- Job: the front or rear cross member of a wheeled robot stand; one design serves both ends.
- Datum: the stand's centreline, and the plane where three lengthwise members end.
- Those members are 40 mm wide and 20 mm high, centred at 0 and ±225 mm. Each end has two M6 threads, 18 mm deep, 10 mm either side of its middle.
- A wheel block hangs under each end at ±225 mm, with two M5 threads, 8 mm deep, 10 and 30 mm outboard of the plane.
- At the rear, a deck lies on top and needs M5 threads at ±205 mm; at the front, a strap saddle needs them underneath at ±17 mm. Both lie 30 mm outboard.
- Wheel hubs begin at ±262 mm.
- Load: up to 240 N upward at each wheel, 304 mm from the centreline.
- Indoors; 40 a year.

Two directions of screws have to cross at each end, and the deck and saddle want threads on faces that are otherwise plain. Slotted 20 × 40 profile in 6063-T6, laid flat, gives those threads for nothing: slot nuts go wherever they are needed. It is sawn to 490 mm, flush with the outer members and 17 mm short of the hubs.

Six M6 holes run through the 40 mm width into the lengthwise members, and four M5 holes run down into the wheel blocks. All are counterbored 6.5 mm. The slots are 5.5 mm deep, so each head bears on the profile's core and not on the slot's lips. An M6 × 45 screw then has 11.5 mm of thread in the member.

At the ends, the vertical holes pass midway between the horizontal ones, which keeps the 5.5 and 6.6 mm bores 3.9 mm apart.

The part in CadQuery (millimetres):

```python
"""End rail. It lies along z from one sawn end, with the stand's centreline at z = 245; y is up, x points outboard, and the lengthwise members end at x = -20."""

import cadquery as cq

CLEAR = {3: 3.4, 4: 4.5, 5: 5.5, 6: 6.6, 8: 9}
HEAD_ROOM = {3: 6.5, 4: 8.5, 5: 10.5, 6: 11}
RAIL_W, RAIL_H, RAIL_PITCH = 40, 20, 20
SLOT_MOUTH, SLOT_LIP, SLOT_WIDE, SLOT_DEEP, RAIL_CORE = 6.2, 1.8, 10.5, 5.5, 5
FRAME_W = 490
RAIL_X = (FRAME_W - RAIL_W) / 2


def both_sides(half):
    return half + [(-x, z) for x, z in half[::-1] if x]


CORES = [(s * RAIL_PITCH / 2, 0) for s in (1, -1)]
HEAD_SUNK = 6.5  # a screw's head bears on the profile's core


def rail(length):
    """A length of profile along z from 0."""
    lip, shoulder, floor = (RAIL_H / 2 - d for d in (SLOT_LIP, 2 * SLOT_LIP, SLOT_DEEP))
    heel = SLOT_WIDE / 2 - (shoulder - floor)
    slot = (
        cq.Workplane("XY")
        .polyline(both_sides([(heel, floor), (SLOT_WIDE / 2, shoulder), (SLOT_WIDE / 2, lip), (SLOT_MOUTH / 2, lip), (SLOT_MOUTH / 2, RAIL_H)]))
        .close()
        .extrude(length)
    )
    cell = RAIL_PITCH / 2
    hollow = [(cell - SLOT_WIDE / 2 - SLOT_LIP, lip), (cell - SLOT_WIDE / 2 - SLOT_LIP, shoulder - 0.5), (cell - floor, heel)]
    middle = (
        cq.Workplane("XY")
        .polyline(both_sides(hollow + [(x, -y) for x, y in hollow[::-1]]))
        .close()
        .extrude(length)
    )
    cores = cq.Workplane("XY").pushPoints(CORES).circle(RAIL_CORE / 2).extrude(length)

    bar = cq.Workplane("XY").rect(RAIL_W, RAIL_H).extrude(length).edges("|Z").fillet(1.5)
    for x, _ in CORES:
        for a in (0, 180, -90 if x > 0 else 90):
            bar = bar.cut(slot.rotate((0, 0, 0), (0, 0, 1), a).translate((x, 0, 0)))
    return bar.cut(middle).cut(cores)


result = (
    rail(FRAME_W)
    .copyWorkplane(cq.Workplane("YZ", origin=(RAIL_W / 2, 0, 0)))
    .pushPoints([(0, FRAME_W / 2 + at + x) for at in (-RAIL_X, 0, RAIL_X) for x, _ in CORES])
    .cboreHole(CLEAR[6], HEAD_ROOM[6], HEAD_SUNK)
    .copyWorkplane(cq.Workplane("ZX", origin=(0, RAIL_H / 2, 0)))
    .pushPoints([(FRAME_W / 2 + at, x) for at in (-RAIL_X, RAIL_X) for x, _ in CORES])
    .cboreHole(CLEAR[5], HEAD_ROOM[5], HEAD_SUNK)
)
```
